- Centre piece of a two-wheeled rocking bogie on a tracked robot. It joins the bogie's two side plates and swings on a fixed pin.
- Datum: the hub's middle plane and the pin's axis.
- Side plates: 8 mm thick, inner faces at ±14, each with a 28.3 mm centre hole and four M5 screw positions on a 27 mm square. The plates are lined up with each other by dowels of their own.
- Pin: 15.94 mm. Two flanged polymer bushes, 16 × 18 × 12 with a 24 × 1 flange, go in from the ends; their flanges sit at ±22.
- Load: 300 N at rest, up to 1,500 N radial when the water jet presses down. Swing ±15°.
- Mud and water. 120 a year.

Everything here is round except four holes, so the hub is turned from 6061 bar and drilled in a jig. Anodising protects it; the bore is masked so that the bushes keep their fit.

The middle is 28 mm wide and sets the distance between the plates. At 48 mm diameter it leaves 2.2 mm outside the 5.5 mm screw holes. On each side a 28 mm spigot, 8 mm long, fills the plate's thickness and ends flush with it, which gives the bush flange a full seat.

The spigot is 0.3 mm smaller than the plate's hole on purpose: the dowels already line up the plates, and a tight spigot would fight them.

The bore is 18 mm right through, so both bushes share one cut. At 1,500 N they bear 1,500 / (2 × 12 × 16) = 3.9 MPa, which is light for a polymer bush.

CAD program (CadQuery, mm):

```python
"""Bogie hub."""

import cadquery as cq

CLEARANCE = {2: 2.4, 3: 3.4, 4: 4.5, 5: 5.5, 6: 6.6, 8: 9, 10: 11, 12: 13}
PLATE_IN = 14
PLATE_T = 8
HUB_D = 48
HUB_SPIGOT = 28
HUB_BORE = 18
PLATE_OUT = PLATE_IN + PLATE_T
HUB_SCREWS = [(x, y) for x in (-13.5, 13.5) for y in (-13.5, 13.5)]


def make_bogie_hub():
    spigot = cq.Workplane("XY").cylinder(2 * PLATE_OUT, HUB_SPIGOT / 2)
    return (
        cq.Workplane("XY")
        .cylinder(2 * PLATE_IN, HUB_D / 2)
        .edges("%CIRCLE")
        .chamfer(0.5)
        .union(spigot)
        .faces(">Z")
        .workplane(origin=(0, 0, 0))
        .hole(HUB_BORE)
        .faces("<Z or >Z")
        .edges()
        .chamfer(0.5)
        .faces(">Z")
        .workplane(origin=(0, 0, 0))
        .pushPoints(HUB_SCREWS)
        .hole(CLEARANCE[5])
    )


result = make_bogie_hub()
```
